Between a servo motor's front flange and its rear bracket, 75 mm apart, a housing has to hold the stator core and carry its 50.1 N m peak torque. From the front face, the steel core runs from 14 to 70 mm and is 165.09 mm across. Keyways in its back, 4.05 mm wide and down to radius 77.4, stand at 45, 135, 225 and 315°; winding ends in front of it reach radius 75. Both neighbours enter with 164.94 mm spigots 4.5 mm long, carrying O-rings. M8 screws come in on a 184 mm circle: at 30, 120, 210 and 300° from both ends, and also at 150 and 330° from the rear. All angles run anticlockwise from the right, as seen from the rear. The housing runs at up to about 115 °C, and resin will be cast round the core. It must stay within a 176 mm square and take M8 lifting eyes for a 22 kg motor. Yearly need: 6,000.

The section is the same all along, so I extrude it in 6063-T6, saw it and bore it. That needs no draft, and the dense wall suits a shrink fit and sealed joints.

The 165 mm bore grips the core by 0.09 mm. Aluminium outgrows steel by 0.0019 mm/K on this diameter, so the grip fades some 47 K above room temperature, and something else must hold the core when hot. Four ribs in the extrusion are bored away except for pads between 5.5 and 14 mm. The pads are 12 mm wide and reach in to radius 76.5, clear of the windings. The core stops against them.

Each pad has a 3.98 mm hole on an 80 mm radius for a pressed 4 mm dowel that enters a keyway. With resin cast round the pads, peak torque puts 50.1 / (4 x 0.08) = 157 N on each. The corners leave metal for the housing screws' M8 threads, 19 mm deep, and two corners also have a 16 mm deep thread for an eye. The outside is 175 mm across, with lengthwise grooves.

CAD program (build123d, mm):

```python
"""Frame."""

import math
from build123d import *

GRIP = 0.02
LEAD = 0.5  # lead-in chamfer
DIE_STOCK = 0.5
CORE_DRAFT = 2.5
PITCH = {2.5: 0.45, 3: 0.5, 4: 0.7, 5: 0.8, 6: 1, 8: 1.25}
TAP_DRILL = {2.5: 2.05, 3: 2.5, 4: 3.3, 5: 4.2, 6: 5, 8: 6.8}
SPIGOT_D = 165
FLANGE_T = 18
FRAME_L = 75
MOUNT_R = 100
BOLT_R = 92
BOLT_ANGLES = (30, 120, 210, 300)
SIDE_BOLT_ANGLES = (150, 330)
HALF, SHOULDER, FRAME_CORNER_R, CAST_CORNER_R = 87.5, 57, 88.5, 87
EDGE_R, CAST_EDGE_R, FRAME_BLEND_R, CAST_BLEND_R = 1.5, 2.2, 3, 7
TOP_GROOVES = ((0, 10, 86.5), (10, 15, 85.5), (17.7, 23, 84), (26, 31, 81.5), (33.5, 38.3, 78.5))
SIDE_GROOVE = ((30.5, 81), (35.5, 78.5), (40.5, 78.5))  # its floor
UNDER_GROOVE_INSET = 2.2  # the underside's grooves lie nearer the middle
FRAME_TAP = 19
EYE_Z, EYE_Y, EYE_TAP, EYE_DRILL, EYE_SINK_D = 47, 78.5, 16, 17.9, 9.5  # M8 for lifting eyes to DIN 580 or JIS B 1168
PAD_ANGLES, PAD_W, PAD_R, MOUTH_L, UNDERCUT, UNDERCUT_L = (45, 135, 225, 315), 12, 76.5, 5.5, 0.4, 2.5
CORE_PIN_D = 4
CORE_PIN_R = 80
STACK_Z = 32
FLIP = Rot(180, 0, 0)


def polar(r, angle):
    return r * math.cos(math.radians(angle)), r * math.sin(math.radians(angle))


def circle_of(r, angles, z=0):
    return [Pos(*polar(r, a), z) for a in angles]


def lean(depth, angle=CORE_DRAFT):
    return depth * math.tan(math.radians(angle))


def section(points, rounded=(), radius=1.5):
    """Half section (r, z) to revolve; the corners whose numbers are in rounded get the radius."""
    with BuildSketch() as sketch:
        with BuildLine():
            Polyline(*points, close=True)
        make_face()
        if rounded:
            fillet([sketch.vertices().sort_by_distance((*points[i], 0))[0] for i in rounded], radius)
    return Plane.XZ * sketch.sketch


def stock_over(contour, way):
    """What the lathe takes off a contour that looks along way."""
    far = way * (max(way * z for _, z in contour) + 2)
    return section([*contour, (contour[-1][0], far), (contour[0][0], far)])


def housing_outline(corner_r=CAST_CORNER_R, blend=CAST_BLEND_R, edge=CAST_EDGE_R, inset=0.0):
    half, shoulder = HALF - inset, SHOULDER - inset
    with BuildSketch() as sketch:
        Circle(corner_r - inset)
        Rectangle(2 * shoulder + 30, 2 * shoulder + 30, mode=Mode.INTERSECT)
        Rectangle(2 * half, 2 * shoulder)
        Rectangle(2 * shoulder, 2 * half)
        corners = sketch.vertices()
        fillet([v for v in corners if math.hypot(v.X, v.Y) < BOLT_R], blend)
        fillet([v for v in sketch.vertices() if math.hypot(v.X, v.Y) > MOUNT_R], edge)
    return sketch.sketch


def tapped(d, depth):
    """A blind tapped hole that goes down from z = 0: thread, run-out and drill point."""
    r, floor = TAP_DRILL[d] / 2, depth + 2 * PITCH[d]
    with BuildPart() as hole:
        revolve(section([(0, 0), (d / 2, 0), (d / 2, -depth), (r, -depth), (r, -floor), (0, -floor - lean(r, 20))]), Axis.Z)
    return hole.part


def frame_profile():
    with BuildSketch() as profile:
        add(housing_outline(FRAME_CORNER_R, FRAME_BLEND_R, EDGE_R))
        for side in (-1, 1):
            for start, end, floor in TOP_GROOVES:
                with Locations((side * (start + end) / 2, HALF)):
                    Rectangle(end - start, 2 * (HALF - floor), mode=Mode.SUBTRACT)
            for turn, inset in ((90, 0), (180, UNDER_GROOVE_INSET), (270, 0)):
                groove = [(SIDE_GROOVE[0][0], HALF + 1), *SIDE_GROOVE, (SIDE_GROOVE[-1][0], HALF + 1)]
                Polygon(*[(side * (x - inset), y) for x, y in groove[::side]], rotation=turn, align=None, mode=Mode.SUBTRACT)
        with BuildSketch(mode=Mode.SUBTRACT) as hole:
            Circle(BORE_R - DIE_STOCK)
            with PolarLocations(BORE_R, len(PAD_ANGLES), PAD_ANGLES[0]):
                Rectangle(2 * (BORE_R - PAD_R), PAD_W, mode=Mode.SUBTRACT)
            fillet(hole.vertices(), 1.5)
    return profile.sketch


BORE_R, PAD_TO = SPIGOT_D / 2, STACK_Z - FLANGE_T
FRAME_MOUTH = [(BORE_R + LEAD, 0), (BORE_R, LEAD), (BORE_R, MOUTH_L), (PAD_R - 1, MOUTH_L)]
FRAME_BORE = [(BORE_R + LEAD, FRAME_L), (BORE_R, FRAME_L - LEAD), (BORE_R, PAD_TO + UNDERCUT_L), (BORE_R + UNDERCUT, PAD_TO + UNDERCUT_L / 2), (BORE_R + UNDERCUT, PAD_TO), (PAD_R - 1, PAD_TO)]
EYES = [Pos(side * SHOULDER, side * EYE_Y, EYE_Z) * Rot(0, side * 90, 0) for side in (-1, 1)]


def eye_hole():
    """Countersunk, tapped, and drilled with a flat floor."""
    r, drill_r = 8 / 2, TAP_DRILL[8] / 2
    with BuildPart() as hole:
        revolve(section([(0, 0), (EYE_SINK_D / 2, 0), (r, r - EYE_SINK_D / 2), (r, -EYE_TAP), (drill_r, -EYE_TAP), (drill_r, -EYE_DRILL), (0, -EYE_DRILL)]), Axis.Z)
    return hole.part


with BuildPart() as frame:
    extrude(frame_profile(), amount=FRAME_L)
    revolve(stock_over(FRAME_MOUTH, -1), Axis.Z, mode=Mode.SUBTRACT)
    revolve(stock_over(FRAME_BORE, 1), Axis.Z, mode=Mode.SUBTRACT)
    with Locations(*circle_of(CORE_PIN_R, PAD_ANGLES)):
        Hole((CORE_PIN_D - GRIP) / 2)
    with Locations(*[p * FLIP for p in circle_of(BOLT_R, BOLT_ANGLES)], *circle_of(BOLT_R, BOLT_ANGLES + SIDE_BOLT_ANGLES, FRAME_L)):
        add(tapped(8, FRAME_TAP), mode=Mode.SUBTRACT)
    with Locations(*EYES):
        add(eye_hole(), mode=Mode.SUBTRACT)

result = frame.part
```
